A walking toy figure about 100 mm tall has a hollow body, split down the middle; this is the right half, with head, cap and smock, 40,000 a year. From the front cross pin at the split: that pin is 1.6 mm thick, a second of 1.6 mm lies 11.9 mm behind and 1.9 mm below, a 1.2 mm tie wire 0.6 mm behind and 8.6 mm below, and a shoulder pin with a 1.2 mm end 5.4 mm behind and 27 mm above. The shoulder pin's body ends 8.25 mm from the split and an arm lies against the outside there. Leg and spring fill the smock to 9.85 mm from the split and swing out below. Cart shafts pass 16.2 mm out. The left half ends in a 0.35 mm flange at the split, which this half must grip. Children will squeeze it.

Head, cap, collar and smock in one pressing save joints and keep the face aligned, so I draw this half from 0.35 mm DC01 steel.

The smock is 10.8 mm deep, which leaves room for the leg's spring and stays well inside the shafts. Where the forms meet the narrow flange at the split they are rounded, 1.4 mm at the smock and 0.7 mm at the head, so that the sheet can flow. The hem is open for the legs. Its edge and the flange's are cut in 0.35 mm sheet, just where a child's fingers close, and left bare they could cut. So the drawing calls for both, and the tabs' edges too, to be deburred and rounded to about 0.15 mm ahead of painting, while the tabs are still straight. The pierced holes are only deburred: pins stand in them, and the shoulder pin needs all of the narrow seat round its own. I ask the same of the left half's designer, as its flange lies against this one. The painted toy must be tried for sharp edges to EN 71-1.

A flat pad at the shoulder, 8.6 mm out, seats the arm outside and the pin's shoulder inside. The front pin and the tie wire come through the sloping front; their holes are pierced at 14° to the pins, which is nearer to square with the slope, and are 0.4 mm over the wire to make up for it. The rear pin has 0.2 mm.

Three tabs, 3 mm wide, one low on the front, just above the hem, and two at the back, fold round the left half's flange and lie on its smock. No solder or screws are needed.

CAD program (build123d, mm):

```python
"""Right torso. The left half mirrored, with three tabs that fold round its flange and lie on its smock."""

import functools
import math
from build123d import *

TIN = 0.3  # a tab's thickness if none is given; this half and its tabs are DRAWN thick
DRAWN = 0.35
TAB_GAP = 0.03  # under a tab that is bent down
PIN_WIRE = 1.2  # the hem wire, and the tenons of the three pins
PIN_BODY = 1.6  # hip pin and back pin, between their shoulders
LEAD_IN, POINT_L = 0.3, 0.8  # not used on this half
PLAY = 0.2  # of a wire in a pierced hole
PIN_HOLE = PIN_WIRE + PLAY
WHEEL_D = 40
TILT = 9  # degrees; the cart stands nose up
SHAFT_AT = 14.8
HIP_AT, BACK_PIN_AT = -88.5, -76.5
SMOCK = [  # height, front, back, depth, lean of the section at the seam
    (-17, -5.4, 25.6, 10.8, 0.1), (-9, -5.6, 25.4, 10.8, 0.1), (-2, -5.7, 25, 10.7, 0.1), (5, -5.4, 23, 10.4, 0.5),
    (12, -4.2, 20.1, 10, 1.3), (19, -3.2, 17, 9.2, 1.8), (24.5, -2.6, 14.7, 8.3, 1.9), (28.5, -2, 12.9, 7.6, 1.9),
    (31.2, -0.8, 11.3, 5.9, 1.7), (33, 1, 9.6, 3.9, 1.2), (34.2, 2.8, 7.8, 2, 0.8)]
HEAD = [
    (31, 1.8, 8.6, 3, 0.6), (32.7, 1.8, 8.4, 3, 0.6), (34.2, 1.6, 8.4, 3, 0.6), (35.3, 0.3, 8.4, 3.3, 0.8), (36.4, -1, 8.5, 3.7, 0.9), (37.8, -1.1, 9, 4, 0.8),
    (39.7, -1, 9.7, 4.3, 0.7), (42, -1, 10, 4.3, 0.6), (45, -0.4, 9.7, 4, 0.6), (47, 1.2, 8.8, 3.1, 0.6)]
SWELLS = {  # turned forms: foot (rearward, up, depth), lean of the axis to the rear, [(radius, height), ...], edge radius
    "cap": ((5.1, 44.4, -0.4), 4, [(5.3, 0), (5.4, 1.5), (5, 2.2), (5.3, 5), (1.5, 5.4)], 0.7),
    "peak": ((1.2, 44.5, -1.2), -3, [(3, 0), (6.4, 0.5), (2, 3.1)], 0.55),
    "nose": ((-1.1, 40, -0.5), 17, [(0.9, 0), (2.2, 0.6), (0.9, 4.3)], 0.6),
    "ear": ((4, 40, 3.6), 12, [(0.7, 0), (1.3, 1.3), (1.5, 3), (0.9, 3.9)], 0.9),
    "collar": ((5.2, 31.2, -0.4), 8, [(3, -1.5), (6, 0.3), (3.9, 4.2), (2, 4.4)], 0.6),
    "knot": ((-1.3, 29.2, -0.3), 28, [(1, 0), (2.6, 0.9), (2.6, 2.7), (1, 3.8)], 0.8),
    "bow": ((-1.4, 25.2, -0.3), 4, [(1, 0), (2.9, 0.9), (2.8, 3), (1.4, 4.9)], 0.8)}
CHEST = [(-6.8, -7), (-6.9, -2), (-6.5, 5), (-5.7, 12), (-4.6, 19), (-3.7, 24)]  # the trimmed edge, from the hem over the head and back
PROFILE = [
    (-4.9, 25.8), (-4.4, 29), (-3.8, 31.4), (-1.4, 33.4), (0.5, 34.2), (-1.7, 35.6), (-1.8, 37.4), (-2.2, 38.6), (-2, 39.4), (-3.7, 40.8), (-1.8, 43.9),
    (-4.9, 44.4), (-4.4, 45.8), (-0.6, 47.6), (-0.3, 50.4), (5.5, 50.3), (11.2, 49.6), (11, 44.3), (10.2, 39.3), (9.3, 36.2)]
BACK = [(11.5, 32.8), (13.6, 29), (15.9, 24.5), (18.4, 19), (21.4, 12), (24.2, 5), (26.3, -2), (26.6, -6.2)]
HEM = [(22, -6.8), (17.5, -8.7), (12, -10.8), (6.5, -11.8), (1.5, -11.7), (-3, -9.4)]
TRIM_R = 0.4  # the trim leaves a narrow flange at the seam; trimmed edges and tabs are rounded to 0.15 before painting, not modelled
SMOCK_FOOT_R, HEAD_FOOT_R, FOOT_SINK = 4 * DRAWN, 2 * DRAWN, 0.01  # where the forms run into the flange
CAM_LEAN, CAM_PLAY = 14, 0.4
DIE_MIDDLE, DIE_PLATE = (10, 23), (60, 78, 12)
SEAM_TABS = [  # edge, height, lap on the flange, slope of the smock
    (CHEST, -2.8, 0.15, 76), (BACK, 22, 0.3, 71),
    (BACK, 1, 0.1, 75)]
SEAM_TAB_W, SEAM_TAB_L, SEAM_TAB_ROOT = 3, 2, 0.2
SHOULDER, PAD_D, PAD_DEPTH = (5.4, 27), 4.4, 8.6
HEM_WIRE_AT = (0.6, -8.6)
CART = Pos(0, 0, WHEEL_D / 2) * Rot(0, TILT, 0)
UPRIGHT = Rot(90, 0, 0)  # stands a flat piece up with its face to the left
HIP = (CART * Pos(HIP_AT, 0, SHAFT_AT)).position
MAN = Pos(HIP) * UPRIGHT
BACK_PIN = tuple((MAN.inverse() * CART * Pos(BACK_PIN_AT, 0, SHAFT_AT)).position)[:2]


def tab(root, width, runs, thickness=TIN):
    """A round-ended tab that leaves root along its z. runs: (straight length, bend after it toward root's y[, its middle radius])."""
    with BuildPart() as strip:
        for length, angle, *radius in runs:
            with BuildSketch(root):
                Rectangle(width, thickness)
            extrude(amount=length)
            root = root.offset(length)
            if angle:
                way = math.copysign(1, angle)
                hinge = Axis(root.origin + root.y_dir * way * max([thickness, *radius]), root.x_dir * -way)
                with BuildSketch(root):
                    Rectangle(width, thickness)
                revolve(axis=hinge, revolution_arc=abs(angle))
                root = Plane(Face.make_rect(width, thickness, root).rotate(hinge, abs(angle)).center(), root.x_dir, root.z_dir.rotate(hinge, abs(angle)))
        tip = [e for e in strip.edges() if abs(e.length - thickness) < 1e-4 and abs((e.center() - root.origin).dot(root.z_dir)) < 1e-4]
        fillet(tip, tab_corner(width, length))
    return strip.part


def tab_corner(width, length):
    return min(width / 3, 0.8 * length)


def developed(runs, thickness=TIN):
    return sum(length + math.radians(abs(angle)) * max([thickness, *radius]) for length, angle, *radius in runs)


def point(diameter, end):
    """Not used on this half; relief has a point of its own."""
    corners = [(diameter / 2, end - math.copysign(POINT_L, end)), (diameter / 2 - LEAD_IN, end)]
    return corners if end > 0 else corners[::-1]


def even(rows, count=18):
    """Rows at even heights, on curves that pass through the given ones and never overshoot them."""
    rates = [[(v - u) / (b[0] - a[0]) for u, v in zip(a, b)] for a, b in zip(rows, rows[1:])]
    slopes = [rates[0], *([2 * p * q / (p + q) if p * q > 0 else 0 for p, q in zip(a, b)] for a, b in zip(rates, rates[1:])), rates[-1]]
    for i in range(count):
        height = rows[0][0] + (rows[-1][0] - rows[0][0]) * i / (count - 1)
        k = sum(row[0] < height for row in rows[1:-1])
        step = rows[k + 1][0] - rows[k][0]
        t = (height - rows[k][0]) / step
        yield [(1 + 2 * t) * (1 - t) ** 2 * a + t * (1 - t) ** 2 * step * p + t * t * (3 - 2 * t) * b + t * t * (t - 1) * step * q
               for a, b, p, q in zip(rows[k], rows[k + 1], slopes[k], slopes[k + 1])]


def relief(rows, wall, foot_r):
    """A lofted swelling through rows, less wall all over, that runs into the flange with foot_r. Its flat back lies behind the seam."""
    rows, behind, steps = list(even(rows, 24)), 1, 12
    radius, level = foot_r + wall, DRAWN - wall - FOOT_SINK

    def point(row, t):
        height, front, back, depth, lean = row
        crest = 4 * (depth + behind) / 3
        weights = ((1 - t) ** 3, 3 * t * (1 - t) ** 2, 3 * t * t * (1 - t), t ** 3)
        return Vector(sum(w * x for w, x in zip(weights, (front, front + lean, back - lean, back))), height, (weights[1] + weights[2]) * crest - behind)

    def skin(k, t):
        """A point of the section, and the centre of the foot's arc if that began there."""
        across = (point(rows[k], t + 0.001) - point(rows[k], t - 0.001)).normalized()
        rise = point(rows[min(k + 1, len(rows) - 1)], t) - point(rows[max(k - 1, 0)], t)
        inward = Vector(across.Z, 0, -across.X)
        place = point(rows[k], t) + inward * wall * math.hypot(1, rise.dot(inward) / rise.Y)
        return place, place - inward * radius

    sections = []
    for k in range(len(rows)):
        low, high = 0, 0.5
        while high - low > 1e-7:
            middle = (low + high) / 2
            low, high = (middle, high) if skin(k, middle)[1].Z < level + radius else (low, middle)
        feet = []
        for place, centre in (skin(k, low), skin(k, 1 - low)):
            toe = centre - (0, 0, radius)
            feet.append([toe - (0, 0, behind), toe, centre + ((place + toe) / 2 - centre).normalized() * radius, place])
        front, back = feet[0], feet[1][::-1]
        dome = [skin(k, low + (1 - 2 * low) * i / steps)[0] for i in range(steps + 1)]
        sections.append(Wire([Edge.make_line(*front[:2]), Edge.make_three_point_arc(*front[1:]), Edge.make_spline(dome, parameters=list(range(steps + 1))),
                              Edge.make_three_point_arc(*back[:3]), Edge.make_line(*back[2:]), Edge.make_line(back[3], front[0])]))
    return Solid.make_loft(sections)


def swell(foot, lean, profile, radius, wall):
    """A turned swelling, less wall all over. Where it stands on the flange it has a rounded foot."""
    with BuildPart() as form:
        with BuildSketch() as section:
            Polygon(*profile, *[(-r, h) for r, h in profile[::-1]], align=None)
            fillet(section.vertices(), radius)
            if wall:
                offset(amount=-wall)
            split(bisect_by=Plane.YZ)
        revolve(axis=Axis.Y)
    level = DRAWN - wall - FOOT_SINK
    with BuildPart() as swelling:
        add(Pos(foot) * Rot(0, 0, -lean) * Rot(0, 90, 0) * form.part)
        if foot[2] < level:
            with Locations((*foot[:2], level)):
                Box(20, 20, 8, align=(Align.CENTER, Align.CENTER, Align.MAX))
            fillet(swelling.faces().filter_by(Plane.XY).sort_by(Axis.Z)[-1].inner_wires().edges(), HEAD_FOOT_R + wall)
    return swelling.part


@functools.cache
def torso_form(wall):
    """The left half of the man as a solid on a plate: his outside with no wall, the punch with a wall of tin."""
    with BuildPart() as form:
        with Locations((*DIE_MIDDLE, DRAWN - wall)):
            Box(*DIE_PLATE, align=(Align.CENTER, Align.CENTER, Align.MAX))
        add(relief(SMOCK, wall, SMOCK_FOOT_R))
        add(relief(HEAD, wall, HEAD_FOOT_R))
        for name in SWELLS:
            add(swell(*SWELLS[name], wall))
        with Locations((*SHOULDER, PAD_DEPTH - wall)):
            Cone(PAD_D / 2 + 2.5 - 0.4 * wall, PAD_D / 2 - 0.4 * wall, 3.5, align=(Align.CENTER, Align.CENTER, Align.MAX))
    return form.part


def torso_outline():
    with BuildSketch() as outline:
        with BuildLine():
            Spline(*CHEST)
            FilletPolyline(CHEST[-1], *PROFILE, BACK[0], radius=TRIM_R)
            Spline(*BACK)
            Spline(BACK[-1], *HEM, CHEST[0])
        make_face()
    return outline.sketch


def torso_holes():
    """Each hole's axis and diameter. Those on the sloping front are pierced by a cam, and are wider for it."""
    for place, lean, diameter in [((0, 0), CAM_LEAN, PIN_BODY + CAM_PLAY), (HEM_WIRE_AT, CAM_LEAN, PIN_WIRE + CAM_PLAY),
                                  (BACK_PIN, 0, PIN_BODY + PLAY), (SHOULDER, 0, PIN_HOLE)]:
        faces = [max(p.Z for p, _ in torso_form(wall).find_intersection_points(Axis(place, (0, 0, 1)))) for wall in (0, DRAWN)]
        yield Axis((*place, sum(faces) / 2), Vector(0, 0, 1).rotate(Axis.Y, -lean)), diameter


@functools.cache
def make_left_torso():
    """Head, cap, collar, neckerchief and smock in one pressing, with a narrow flange at the seam."""
    with BuildPart() as half:
        add(torso_form(0))
        add(torso_form(DRAWN), mode=Mode.SUBTRACT)
        extrude(torso_outline(), 15, both=True, mode=Mode.INTERSECT)
        for axis, diameter in torso_holes():
            with BuildSketch(Plane(axis.position, z_dir=axis.direction)):
                Circle(diameter / 2)
            extrude(amount=1.5, both=True, mode=Mode.SUBTRACT)
    return half.part


def seam_tabs():
    """Each tab's root in the right half's flange, and its runs."""
    for edge, height, lap, slope in SEAM_TABS:
        trim = Edge.make_spline([Vector(p) for p in edge])
        place = trim.find_intersection_points(Axis((0, height, 0), (1, 0, 0)))[0]
        along = trim.tangent_at(place)
        root = Plane(place - (0, 0, DRAWN / 2), -along, (-along.Y, along.X, 0)).offset(-SEAM_TAB_ROOT)
        yield root, [(SEAM_TAB_ROOT, 90), (TAB_GAP, 90), (lap, -slope, SMOCK_FOOT_R - TAB_GAP - DRAWN / 2), (SEAM_TAB_L, 0)]


fitted = True

with BuildPart() as half:
    add(make_left_torso())
    mirror(about=Plane.XY, mode=Mode.REPLACE)
    for root, runs in seam_tabs():
        add(tab(root, SEAM_TAB_W, runs if fitted else [(developed(runs, DRAWN), 0)], DRAWN))

result = half.part
```
